Front half of a welding robot's forearm: it holds the wrist between two sides, and the wrist's motors. Origin at the wrist centre; x forward, y across.

- Behind: neck face at x −299, 54 mm bore, M6 threads at y ±26, z ±27, 5 mm dowel at y 38.
- Wrist: 69 wide, bends ±135°; its tool end is 63 in diameter from 75 to 100 mm out, then 60 to 110.
- Side +y: reducer, 60 pilot, 74 flange seated at y 46, twelve M3 on a 67 circle.
- Side −y: bearing 65 × 7 from y −45, floating 1 mm each way; 62 × 5 seal inboard.
- Motors 40 square, 101 long, across at x −133.5 and −204, on plates at y +45 and −45 (M4, 32 × 56). Belts run outside these to x 0.
- 12 mm lead bundle from behind.
- Jammed tool: 760 N at the wrist centre.
- IP54; 400 a year.

So many rooms in one light piece point to a sand casting with cores: A356, with only seats and faces milled.

The gap is 72 mm wide, 1.5 mm clear of the wrist at each side. It runs back to x −94, which clears the tool end by about 5 mm at full bend.

Behind it a closed bay holds both motors. They slide in sideways through windows in the 7 mm inner walls, which also carry the motor plates on milled pads. Outside these lie the belt rooms, open at y ±57 for covers.

The back wall is 11 mm thick, with a 3 mm spigot for the neck's bore. A jam bends that joint with 760 N × 0.299 m = 227 N m, or 227 / (2 × 0.054) = 2.1 kN per upper or lower screw, which M6 holds easily. The screws go straight in from the gap through four holes that M14 plugs then close.

The reducer's seat is bored to 60 H7. The bearing's is 0.01 mm over its ring's size, so that the ring can slide, and leaves 1 mm at each end.

The model, in build123d:

```python
"""Fork."""

import math
from collections import namedtuple
from functools import cache
from build123d import *

FOREARM_LENGTH = 645  # axis 3 to the wrist centre, along axis 4
STOCK = 3  # machining stock on castings
DRAFT = 1.2
LEAD_IN = 0.5
RING_PLAY, RING_FLOAT = 0.01, 1  # outer rings slide in their bores (G7); those of the thin-section bearings have this room on each side
SLIP = 0.04  # play of a pilot on its diameter, taken off the shaft
PITCH = {3: 0.5, 4: 0.7, 5: 0.8, 6: 1, 8: 1.25, 10: 1.5, 12: 1.75, 16: 2}
CLEARANCE = {3: 3.4, 4: 4.5, 5: 5.5, 6: 6.6, 8: 9, 10: 11, 12: 13.5, 16: 18}
COUNTERBORE = {3: 6.5, 4: 8, 5: 10, 6: 11, 8: 14.5}
DRILL_POINT = 140
Plug = namedtuple("Plug", "d pitch length")  # DIN 906
ACCESS_PLUG = Plug(14, 1.5, 10)
ZERO_D, ZERO_DEPTH = 5, 6  # each joint has a reamed hole in both its links; a gauge with two pins goes in only at the joint's zero
X, Y, Z = Vector(1, 0, 0), Vector(0, 1, 0), Vector(0, 0, 1)


def polar(r, angle):
    return r * math.cos(math.radians(angle)), r * math.sin(math.radians(angle))


def level(z):
    return Plane.XY.offset(z)


def side(y):
    """A sketch plane at y, drawn in x and z."""
    return Plane.XZ.offset(-y)


def across(x):
    """A sketch plane at x, drawn in y and z."""
    return Plane.YZ.offset(x)


def tangent_path(circles, inset=0):
    """Lines and arcs anticlockwise round circles (u, v, r); a negative r is a hollow. Gives (start, middle, end, centre, r) of each arc."""
    rings = [(complex(u, v), r - inset) for u, v, r in circles]
    normals = []
    for (a, ra), (b, rb) in zip(rings, rings[1:] + rings[:1]):
        sine = (ra - rb) / abs(b - a)
        normals.append((b - a) / abs(b - a) * complex(sine, -math.sqrt(1 - sine * sine)))
    arcs = []
    for (c, r), arrive, leave in zip(rings, normals[-1:] + normals, normals):
        turn = leave / arrive
        sweep = math.copysign(math.atan2(turn.imag, turn.real) * math.copysign(1, r) % math.tau, r)
        middle = arrive * complex(math.cos(sweep / 2), math.sin(sweep / 2))
        arcs.append(tuple((p.real, p.imag) for p in (c + r * arrive, c + r * middle, c + r * leave, c)) + (r,))
    return arcs


def outline(plane, circles, inset=0):
    arcs, edges = tangent_path(circles, inset), []
    for arc, following in zip(arcs, arcs[1:] + arcs[:1]):
        edges += [Edge.make_three_point_arc(*arc[:3]), Edge.make_line(arc[2], following[0])]
    return plane * Face(Wire(edges))


def corners(u0, u1, v0, v1, r):
    return [(u0 + r, v0 + r, r), (u1 - r, v0 + r, r), (u1 - r, v1 - r, r), (u0 + r, v1 - r, r)]


def disc(plane, r, centre=(0, 0)):
    return plane * Pos(*centre) * Face(Wire.make_circle(r))


def polygon(plane, points):
    return plane * Face(Wire.make_polygon(points))


def half_section(outer, inner=None):
    """The face to revolve about z, from profiles of (diameter, z) that both run upward."""
    inner = inner or [(0, outer[0][1]), (0, outer[-1][1])]
    return polygon(Plane.XZ, [(d / 2, z) for d, z in [*outer, *inner[::-1]]])


def spot(point, out):
    """A place on a face, with z pointing out of it."""
    out = Vector(out).normalized()
    return Location(Plane(point, x_dir=Y.cross(out) if abs(out.Y) < 0.99 else X - out * out.X, z_dir=out))


def ring(centre, out, circle, count, start=0):
    """A bolt circle about the line through centre along x, y or z."""
    u, v = (Y, Z) if abs(out.X) else (X, Z) if abs(out.Y) else (X, Y)
    return [spot(Vector(centre) + u * a + v * b, out) for a, b in (polar(circle / 2, start + 360 * k / count) for k in range(count))]


Holes = namedtuple("Holes", "name spots kind d depth thread pitch recess point", defaults=(0, 0, None, DRILL_POINT))


def tapped(name, spots, d, length, through=False, pitch=None):
    pitch = pitch or PITCH[d]
    return Holes(name, spots, "tap", d, length if through else length + 2.5 * pitch, length + 3 * pitch if through else length, pitch)


def clear(name, spots, screw, length, sunk=0):
    return Holes(name, spots, "drill", CLEARANCE[screw], length, recess=(COUNTERBORE[screw], sunk) if sunk else None)


def plugged(name, spots, plug, wall):
    return tapped(name, spots, plug.d, wall, True, plug.pitch)


def zero_hole(*spots):
    return Holes("zero gauge", spots, "ream", ZERO_D, ZERO_DEPTH)


def hole_shape(hole):
    if hole.kind == "tap" and hole.thread < hole.depth:
        core = round(hole.d - hole.pitch + 0.001, 1)
        point = core / 2 / math.tan(math.radians(hole.point / 2))
        profile = [(0, -hole.depth - point), (core, -hole.depth), (core, -hole.thread), (hole.d, -hole.thread), (hole.d, 1), (0, 1)]
    elif hole.kind == "ream":
        profile = [(0, -hole.depth), (hole.d, -hole.depth), (hole.d, 1), (0, 1)]
    elif hole.kind == "blind":
        point = hole.d / 2 / math.tan(math.radians(hole.point / 2))
        profile = [(0, -hole.depth - point), (hole.d, -hole.depth), (hole.d, 1), (0, 1)]
    elif hole.recess:
        wide, sunk = hole.recess
        profile = [(0, -hole.depth - 1), (hole.d, -hole.depth - 1), (hole.d, -sunk), (wide, -sunk), (wide, 1), (0, 1)]
    else:
        profile = [(0, -hole.depth - 1), (hole.d, -hole.depth - 1), (hole.d, 1), (0, 1)]
    return Solid.revolve(polygon(Plane.XZ, [(d / 2, z) for d, z in profile]), 360, Axis.Z)


def hole_pattern(holes):
    """All holes of a piece, to subtract from it."""
    return [s * shape for hole in holes for shape in [hole_shape(hole)] for s in hole.spots]


Seat = namedtuple("Seat", "name at d depth fit cored", defaults=(False, 0))  # a machined round face or bore; cored: the hole that is there before


def seat_pattern(seats):
    """Spot faces and bores, to subtract; a fit has a lead-in."""
    shapes = []
    for seat in seats:
        mouth = [(seat.d, -LEAD_IN), (seat.d + 2 * LEAD_IN, 0), (seat.d + 2 * LEAD_IN, 0.01)] if seat.fit else [(seat.d, 0.01)]
        shapes.append(seat.at * Solid.revolve(half_section([(seat.d, -seat.depth), *mouth]), 360, Axis.Z))
    return shapes


Wave = namedtuple("Wave", "flange thick circle count body behind output ahead out_circle out_count out_screw")
REDUCER_5 = Wave(74, 6, 67, 12, 60, 4.5, 50, 18, 25, 6, 5)
WAVE_SCREW = 3
BELT_PITCH = 3
WRIST_TEETH = 24
BELT_5 = 339
BELT_6 = 480
BELT_5_SPAN, BELT_6_SPAN = ((length - WRIST_TEETH * BELT_PITCH) / 2 for length in (BELT_5, BELT_6))
ELBOW_FRONT = 189
NECK_BORE = 54
NECK_END = 346 - ELBOW_FRONT
NECK_SCREW_AT = [(u * 26, v * 27) for u in (-1, 1) for v in (-1, 1)]
FORK_PIN_Y, FORK_PIN, FORK_PIN_LENGTH, FORK_PIN_PLAY = 38, 5, 12, 0.1  # a dowel clocks the fork on the neck
FORK_BACK = ELBOW_FRONT + NECK_END - FOREARM_LENGTH
FORK_R, FORK_REAR_CENTRE, FORK_RIM, FORK_BODY, FORK_GAP, FORK_ROOT = 41, -253, 57, 50, 36, -94
FORK_POCKET_R, FORK_PLATE_Y, FORK_BAY, FORK_WALL, FORK_BOSS, FORK_SPIGOT = 33.5, 45, 38, 11, 52, 3
FORK_ENTRY = 38  # the hole for the wrist's leads
CHEEK_OUTLINE = [(FORK_REAR_CENTRE, 0, FORK_R), (0, 0, FORK_R)]
WRIST_MOTORS = [(-BELT_5_SPAN, 1), (-BELT_6_SPAN, -1)]  # x, and the side of the pulley
MOTOR_PLATE = (50, 65)
PLATE_HOLES = (32, 56)
SEAT_5_Y, TRUNNION_D, CHEEK_BEARING_Y = 46, 50, 45
CHEEK_BEARING, CHEEK_SEAL = (TRUNNION_D, 65, 7), (TRUNNION_D, 62, 5)
CHEEK_FLOOR, CHEEK_MOUTH = CHEEK_BEARING_Y - RING_FLOAT, CHEEK_BEARING_Y + CHEEK_BEARING[2] + RING_FLOAT  # the ends of the bearing's seat
FORK_SCREW_AT = [(x, v * 37) for x in (-197, -49) for v in (-1, 1)] + [(FORK_REAR_CENTRE - 37, 0)]
FORK_COVER_SCREWS = [spot((x, v * FORK_RIM, z), Y * v) for v in (-1, 1) for x, z in FORK_SCREW_AT]
PLATE_SCREWS = [spot((x + a * PLATE_HOLES[0] / 2, v * FORK_PLATE_Y, b * PLATE_HOLES[1] / 2), Y * v) for x, v in WRIST_MOTORS for a in (-1, 1) for b in (-1, 1)]
REDUCER_5_SCREWS = ring((0, SEAT_5_Y, 0), Y, REDUCER_5.circle, REDUCER_5.count, 15)
NECK_SCREWS = [spot((FORK_BACK, y, z), -X) for y, z in NECK_SCREW_AT]
FORK_PLUGS = [spot((FORK_ROOT, y, z), X) for y, z in NECK_SCREW_AT]  # the neck's screws go straight in through these, on the driver
FORK_SEATS = [Seat("flange of reducer 5", spot((0, FORK_RIM, 0), Y), REDUCER_5.flange + 1, FORK_RIM - SEAT_5_Y, cored=52),
              Seat("pilot of reducer 5", spot((0, SEAT_5_Y, 0), Y), REDUCER_5.body, SEAT_5_Y - FORK_GAP + 1, True, 52),
              Seat("room for the trunnion", spot((0, -FORK_RIM, 0), -Y), 70, FORK_RIM - CHEEK_MOUTH, cored=52),
              Seat("seat of the bearing", spot((0, -CHEEK_MOUTH, 0), -Y), CHEEK_BEARING[1] + RING_PLAY, CHEEK_MOUTH - CHEEK_FLOOR, True, 52),
              Seat("seat of the seal", spot((0, -CHEEK_FLOOR, 0), -Y), CHEEK_SEAL[1], CHEEK_SEAL[2] + 0.5, True, 52),
              Seat("way for the trunnion", spot((0, CHEEK_SEAL[2] - CHEEK_FLOOR, 0), -Y), REDUCER_5.body + 0.5, 4, cored=52)]
FORK_HOLES = [clear("neck", NECK_SCREWS, 6, FORK_WALL), tapped("covers", FORK_COVER_SCREWS, 3, 8),
              tapped("motor plates", PLATE_SCREWS, 4, FORK_PLATE_Y - FORK_BAY, True),
              tapped("reducer 5", REDUCER_5_SCREWS, WAVE_SCREW, 6.8), plugged("access", FORK_PLUGS, ACCESS_PLUG, ACCESS_PLUG.length),
              Holes("dowel", [spot((FORK_BACK, FORK_PIN_Y, 0), -X)], "ream", FORK_PIN + FORK_PIN_PLAY, FORK_PIN_LENGTH / 2 + 1),
              zero_hole(spot((0, (FORK_GAP + SEAT_5_Y) / 2, FORK_R + 0.4), Z))]
PLATE_PADS = [(corners(x - MOTOR_PLATE[0] / 2 - 4, x + MOTOR_PLATE[0] / 2 + 4, -33, 33, 5), v) for x, v in WRIST_MOTORS]


@cache
def fork_outer():
    rise = (FORK_RIM + STOCK) * math.tan(math.radians(DRAFT))
    a, b, c, d = corners(-FORK_BODY, FORK_BODY, -FORK_R + 0.5, FORK_R - 0.5, 20)
    with BuildPart() as body:
        for v in (-1, 1):
            extrude(outline(side(0), CHEEK_OUTLINE, -rise), FORK_RIM + STOCK, dir=Y * v, taper=DRAFT)
        collar = [a, (0, -FORK_R + 29.4, 30), b, c, (0, FORK_R - 29.4, 30), d]
        extrude(outline(across(FORK_BACK - FORK_SPIGOT - STOCK), collar), FORK_REAR_CENTRE + 10 - FORK_BACK, dir=X)
        fillet(body.edges(Select.NEW), 4)
    return body.part


@cache
def fork_room():
    """The gap for the wrist, the motor bay and the belt pockets."""
    with BuildPart() as room:
        extrude(outline(level(-FORK_R - 4), corners(FORK_ROOT, FORK_R + 20, -FORK_GAP, FORK_GAP, 4)), 2 * FORK_R + 8)
        with BuildPart() as bay:
            extrude(outline(across(FORK_BACK + FORK_WALL), corners(-FORK_BAY, FORK_BAY, -FORK_R + 5.5, FORK_R - 5.5, 9)),
                    FORK_ROOT - ACCESS_PLUG.length - FORK_BACK - FORK_WALL, dir=X)
            fillet([e for f in bay.faces().filter_by(Axis.X) for e in f.edges()], 2.5)
        for v in (-1, 1):
            pocket = [(FORK_REAR_CENTRE + 3, 0, FORK_POCKET_R), (-20, 0, FORK_POCKET_R)]
            with BuildPart() as belt_room:
                extrude(outline(side(v * (FORK_PLATE_Y + 2)), pocket), FORK_RIM + STOCK - FORK_PLATE_Y - 2, dir=Y * v)
                fillet(belt_room.faces().sort_by(Axis((0, 0, 0), Y * v))[0].edges(), 2)
                extrude(disc(side(v * FORK_PLATE_Y), FORK_R), FORK_BOSS + 2 - FORK_PLATE_Y, dir=Y * v, mode=Mode.SUBTRACT)
        for x0, x1 in ((FORK_REAR_CENTRE - 20, -BELT_6_SPAN + 25), (-BELT_5_SPAN - 36, -BELT_5_SPAN + 25)):
            extrude(outline(side(0), corners(x0, x1, -22.5, 22.5, 4)), FORK_PLATE_Y + 4, both=True)
        extrude(disc(side(0), 26), FORK_RIM + STOCK, both=True)
        extrude(disc(across(FORK_BACK - FORK_SPIGOT - STOCK), FORK_ENTRY / 2), 25, dir=X)
    return room.part


with BuildPart() as fork:
    add(fork_outer())
    add(fork_room(), mode=Mode.SUBTRACT)
    split(bisect_by=side(FORK_RIM), keep=Keep.TOP)
    split(bisect_by=side(-FORK_RIM), keep=Keep.BOTTOM)
    spigot = NECK_BORE - SLIP
    face = half_section([(200, 0), (200, 10)],
                        [(spigot, 0), (spigot, FORK_SPIGOT - LEAD_IN), (spigot - 2 * LEAD_IN, FORK_SPIGOT), (0, FORK_SPIGOT), (0, 10)])
    add(spot((FORK_BACK, 0, 0), -X) * Solid.revolve(face, 360, Axis.Z), mode=Mode.SUBTRACT)
    for pad, v in PLATE_PADS:
        extrude(outline(side(v * FORK_PLATE_Y), pad), 4, dir=Y * v, mode=Mode.SUBTRACT)
    add(seat_pattern(FORK_SEATS), mode=Mode.SUBTRACT)
    add(hole_pattern(FORK_HOLES), mode=Mode.SUBTRACT)

result = fork.part
```
